- Two of these raise a camera head's seat above the carriage of a slider; 600 a year.
- Datum: the head's vertical axis and the deck's top.
- Below: a 10 mm deck with three M6 screws, which reach 10 mm in, at radius 84.5 mm and 0 and ±22.5 degrees. The deck's edge lies 93.5 mm from the axis.
- Above: a head plate with M8 screws at the same three places, reaching 12 mm in. They are undone often.
- One plate has a ring of 77 mm radius that hangs 4 mm below its seating face. Its bowl hangs 40 mm below that face and must stay at least 15 mm above the deck. Hands reach in under it from the sides.
- Small accessories screw to the outer face with M4.
- Load on each: 1.5 kN down or 1.2 kN up when the slider hits its stop, and with either 0.4 kN along the track, which runs in line with the two uprights. Outdoor use.

Hands need the space between the two uprights, so each one covers only the arc that its screws need: 45 degrees at radius 84.5, with round ends. At 18 mm wide it ends level with the deck and leaves 5 mm of wall beside an M8 thread.

A height of 60 mm puts the bowl's foot 20 mm above the deck. At the inner edge a step of 77.5 mm radius, 4.5 mm deep, clears the hanging ring and still leaves 3 mm beside the M8 threads.

I mill it from 7075, because the M8 threads see constant use; they are 14 mm deep. Lifting 1.2 kN is 400 N for each M6 screw. The 0.4 kN along the track acts 60 mm up and tips the foot with at most 24 N m. The screws stand 8, 8 and 15 mm from the edge that it tips over, so the farthest takes 1.0 kN more. Together that is 1.4 kN, still little for an M6. Top and bottom must be parallel and both uprights equally high, since the two carry one plate. Eight M4 holes, 8 mm deep, serve the accessories.

CAD program (build123d, mm):

```python
"""Upright."""

from math import cos, radians, sin, tan
from build123d import *

UNC38 = 9.525  # 3/8-16 UNC, the tripod and stand thread of ISO 1222
PITCH = {3: 0.5, 4: 0.7, 5: 0.8, 6: 1.0, 8: 1.25, UNC38: 25.4 / 16, 12: 1.0}
TAP_DRILL = {3: 2.5, 4: 3.3, 5: 4.2, 6: 5.0, 8: 6.8, UNC38: 8.0, 12: 11.0}
DRILL_POINT = 140
DECK_THREAD = 11.6
UPRIGHT_THREAD = 14
ACCESSORY_THREAD = 8
EDGE = 0.6  # chamfer on the edges that a hand meets
EAR_R = 84.5
EAR_W = 18
EAR_ANGLE = 22.5
UPRIGHT_H = 60
REBATE_R, REBATE_DEPTH = 77.5, 4.5  # takes the ring of the 150 mm bowl
ACCESSORY_ANGLE, ACCESSORY_PITCH = 10, 16
EAR_OUT = EAR_R + EAR_W / 2
SIDES = (-1, 1)


def polar(r, angle):
    return r * cos(radians(angle)), r * sin(radians(angle))


def point_length(d):
    return d / 2 / tan(radians(DRILL_POINT / 2))


def drill_depth(d, thread):
    """Depth at full diameter of the tap drill under a blind thread."""
    return round(thread + 1.6 * PITCH[d], 1)


EAR_HOLES = [polar(EAR_R, side + a) for side in (0, 180) for a in (-EAR_ANGLE, 0, EAR_ANGLE)]
ACCESSORY_HOLES = [(s * a, UPRIGHT_H / 2 + k * ACCESSORY_PITCH) for s in SIDES
                   for a, k in ((ACCESSORY_ANGLE, -1), (ACCESSORY_ANGLE, 0), (ACCESSORY_ANGLE, 1), (2 * ACCESSORY_ANGLE, 0))]


class Turned(BasePartObject):
    """A body of revolution about Z through points (radius, z)."""

    def __init__(self, points, mode=Mode.ADD):
        outline = Wire.make_polygon([(r, 0, z) for r, z in points])
        super().__init__(Solid.revolve(Face(outline), 360, Axis.Z), mode=mode)


class TappedHole(Turned):
    """A blind thread at its major diameter, and the tap drill's hole under it."""

    def __init__(self, d, thread, drilled=None):
        core, deep = TAP_DRILL[d], drilled or drill_depth(d, thread)
        super().__init__([(0, 1), (d / 2, 1), (d / 2, -thread), (core / 2, -thread), (core / 2, -deep), (0, -deep - point_length(core))], Mode.SUBTRACT)


def facing(at, normal):
    return Plane(origin=at, z_dir=normal)


def rim(part, z):
    """The outer edges of the level faces at height z."""
    return [e for f in part.faces().filter_by(Plane.XY) if abs(f.center().Z - z) < 1e-4 for e in f.outer_wire().edges()]


def ear_plan():
    with BuildSketch() as plan:
        SlotArc(Edge.make_circle(EAR_R, start_angle=-EAR_ANGLE, end_angle=EAR_ANGLE), EAR_W)
    return plan.sketch


with BuildPart() as upright:
    extrude(ear_plan(), UPRIGHT_H, dir=(0, 0, 1))
    chamfer(rim(upright, 0) + rim(upright, UPRIGHT_H), EDGE)
    with Locations((0, 0, UPRIGHT_H)):
        Hole(REBATE_R, REBATE_DEPTH)
    with Locations(*[(x, y, UPRIGHT_H) for x, y in EAR_HOLES[:3]]):
        TappedHole(8, UPRIGHT_THREAD)
    with Locations(*[facing((x, y, 0), (0, 0, -1)) for x, y in EAR_HOLES[:3]]):
        TappedHole(6, DECK_THREAD)
    with Locations(*[facing((*polar(EAR_OUT, a), z), (*polar(1, a), 0)) for a, z in ACCESSORY_HOLES]):
        TappedHole(4, ACCESSORY_THREAD)

result = upright.part
```
